Design the piece that earths a drive tray's front to its bay and passes cooling air. Datum: mid-width, mid-height, y into the bay.

- Clamped between a plastic bezel and a steel plate whose front face is y = -4.4.
- Bay: 27 to 28 high, 106 wide. Contacts no more than 10 mm apart all round; vents at most 5 mm wide.
- Bezel recesses, top and bottom: floor z = ±12.15, y = -15 to -4.5, x = ±50.2. Keys 2.2 wide at x = -21.1, 16.9 and 46.4 reach back to y = -13.4.
- Bezel side notches: 18 high about z = 0, y = -7.6 to -4.5, open outward from x = -49.3 and x = 46.9.
- Plate lugs 2.2 wide at x = ±12.7 and ±42.2, up to z = ±13.4.
- Plate windows 19.6 high: 14.6 wide at x = ±10, 19.6 at ±29.1. Corner slots 4.8 high at z = ±6.4, back to y = 2.5.
- Screws 2.2 at x = 0, ±41.5; dowels 2 at (-46.2, 0), (45.2, 6.5).
- 500 insertions, rear end first; 200,000 a year.

Contacts that give up to 0.7 mm in so little length must be thin and hard. I choose 0.1 mm stainless spring steel 301 from a progressive die. An upper or lower finger bends over about 8.4 mm, so its stress is 3 × 190,000 × 0.1 × 0.7 / (2 × 8.4²) = 280 MPa.

Each row has 24 fingers, 2.9 mm wide with 1.3 mm gaps, folded back over a flange in the bezel's recess. With the tray centred, crests at z = ±14.2 touch the bay even at 28 mm high. The free ends lead on insertion, so they slope down and tuck in, where the mouth cannot catch them.

Two fingers at each side stand 0.66 mm beyond the bay wall's line. The 8.6 mm between them is the longest gap, and their tips duck into the corner slots.

The panel has 56 vents, 4.6 mm square at 5 mm pitch, grouped to match the plate's windows. Notches fit the keys and clear the lugs. One dowel hole is lengthened, so that small pitch errors do not buckle the sheet.

The model, in CadQuery:

```python
"""Finger shield."""

import math

import cadquery as cq

PLAY = 0.2
HEIGHT = 26.1
PLATE_Y = -4.4
SIDE_FINGER_Z, SIDE_FINGER_W = 6.4, 4.2
VENT, VENT_R, VENT_WEB, VENT_ROWS, POST_W, MIDDLE_POST_W = 4.6, 0.6, 0.4, 4, 2, 5.4
VENT_PITCH = VENT + VENT_WEB
POST_X = MIDDLE_POST_W / 2 + 3 * VENT_PITCH - VENT_WEB + POST_W / 2
PLATE_WINDOWS = [  # middle x, columns of vents
    (s * (POST_X + side * (POST_W + columns * VENT_PITCH - VENT_WEB) / 2), columns) for s in (1, -1) for side, columns in ((-1, 3), (1, 4))]
SCREW_X = (-41.5, 0, 41.5)
SCREW_HOLE = 2.6
DOWEL_HOLE = 2.1
DOWELS = [(-46.2, 0, DOWEL_HOLE + 0.6), (45.2, 6.5, DOWEL_HOLE)]  # x, z, and the length of its hole
SHIELD_T, SHIELD_R, SIDE_R = 0.1, 0.4, 0.6
RECESS = 0.9  # for the fingers, in the bezel
PANEL_Y, FLANGE_Z = PLATE_Y - SHIELD_T / 2, HEIGHT / 2 - RECESS + SHIELD_T / 2
FINGERS, ROW_W, FINGER_W = 24, 100, 2.9
FINGER_PITCH = (ROW_W - FINGER_W) / (FINGERS - 1)
FOLD_Y, FLANGE_Y, CREST_Y, KNEE_Y, CREST_Z = -14.6, -14, -6.2, -1.8, 14.2
FINGER_PATH = [(PANEL_Y, 0), (PANEL_Y, FLANGE_Z, SHIELD_R), (FOLD_Y, FLANGE_Z, SHIELD_R), (FOLD_Y, FLANGE_Z + 1, SHIELD_R),
               (CREST_Y, CREST_Z + SHIELD_T / 2, 6), (KNEE_Y, 12.9, SHIELD_R), (KNEE_Y, 12)]
SIDE_PATH = [(ROW_W / 2, PANEL_Y), (50.8, PANEL_Y, SIDE_R), (50.8, -7, SIDE_R), (52, -7, SIDE_R), (53.8, -2.7, 1.5), (52, 0.2)]
SLOT_W, SLOT_Y = 2.2, (-10.7, -5.4)  # in the flange, under each gap
KEY_X = [k * FINGER_PITCH for k in (-5, 4, 11)]
KEY_Y = -13.4
LUG_X, LUG_NOTCH_Y = [k * FINGER_PITCH for k in (-10, -3, 3, 10)], -5
NOTCH_W = 2.7


def from_front(y):
    """A workplane at y, with x and z as its axes, whose normal points to the front."""
    return cq.Workplane("XZ", origin=(0, y, 0))


def strip(path, plane, thickness, width):
    """Sheet bent along a path that lies in the plane."""
    points = [cq.Vector(*p[:2]) for p in path]
    middle = cq.Workplane(plane).moveTo(*path[0][:2])
    for i in range(1, len(path) - 1):
        corner, radius = points[i], path[i][2] + thickness / 2
        back = (points[i - 1] - corner).normalized()
        ahead = (points[i + 1] - corner).normalized()
        half = back.getAngle(ahead) / 2
        bend_start = corner + back * (radius / math.tan(half))
        bend_middle = corner + (back + ahead).normalized() * (radius / math.sin(half) - radius)
        bend_end = corner + ahead * (radius / math.tan(half))
        middle = (
            middle.lineTo(bend_start.x, bend_start.y)
            .threePointArc((bend_middle.x, bend_middle.y), (bend_end.x, bend_end.y))
        )
    middle = middle.lineTo(*path[-1][:2])

    start = plane.toWorldCoords(path[0][:2])
    direction = plane.toWorldCoords(path[1][:2]) - start
    return cq.Workplane(cq.Plane(start, plane.zDir, direction)).rect(width, thickness).sweep(middle)


# Upper half: panel and flange, and the fingers folded back over the flange
yz = cq.Plane.named("YZ")
shield = strip([*FINGER_PATH[:2], (FLANGE_Y, FLANGE_Z)], yz, SHIELD_T, ROW_W)
finger = strip([(FLANGE_Y, FLANGE_Z), *FINGER_PATH[2:]], yz, SHIELD_T, FINGER_W)
shield = shield.union(
    cq.Workplane().rarray(FINGER_PITCH, 1, FINGERS, 1).eachpoint(lambda loc: finger.val().moved(loc))
)
shield = shield.cut(
    cq.Workplane(origin=(0, sum(SLOT_Y) / 2, FLANGE_Z))
    .rarray(FINGER_PITCH, 1, FINGERS - 1, 1)
    .rect(SLOT_W, SLOT_Y[1] - SLOT_Y[0])
    .extrude(SHIELD_T, both=True)
)
shield = shield.cut(
    cq.Workplane(origin=(0, 0, FLANGE_Z))
    .pushPoints([(x, KEY_Y + PLAY - 3 / 2) for x in KEY_X])
    .box(NOTCH_W, 3, 6)
)
shield = shield.cut(
    cq.Workplane(origin=(0, 0, FLANGE_Z + SHIELD_R))
    .pushPoints([(x, LUG_NOTCH_Y / 2) for x in LUG_X])
    .rect(NOTCH_W, -LUG_NOTCH_Y)
    .extrude(3)
)
shield = shield.cut(
    cq.Workplane(origin=(0, 0, FLANGE_Z))
    .pushPoints([(x, KNEE_Y) for x in LUG_X])
    .box(NOTCH_W, 2, 2)
)
side = strip(SIDE_PATH, cq.Plane.named("XY", (0, 0, SIDE_FINGER_Z)), SHIELD_T, SIDE_FINGER_W)
shield = shield.union(side).union(side.mirror("YZ"))
shield = shield.mirror("XY", union=True)

# Vents
vents = [
    (x + (i - (columns - 1) / 2) * VENT_PITCH, (j - (VENT_ROWS - 1) / 2) * VENT_PITCH)
    for x, columns in PLATE_WINDOWS for i in range(columns) for j in range(VENT_ROWS)]
vent_sketch = cq.Sketch().push(vents).rect(VENT, VENT).reset().vertices().fillet(VENT_R).reset()
shield = shield.cut(from_front(PANEL_Y).placeSketch(vent_sketch).extrude(SHIELD_T, both=True))

# Holes for the bezel's screws and dowels
shield = shield.cut(
    from_front(PANEL_Y)
    .pushPoints([(x, 0) for x in SCREW_X])
    .circle(SCREW_HOLE / 2)
    .extrude(SHIELD_T, both=True)
)
for x, z, length in DOWELS:
    hole = from_front(PANEL_Y).center(x, z)
    if length > DOWEL_HOLE:
        hole = hole.slot2D(length, DOWEL_HOLE)
    else:
        hole = hole.circle(DOWEL_HOLE / 2)
    shield = shield.cut(hole.extrude(SHIELD_T, both=True))

result = shield
```
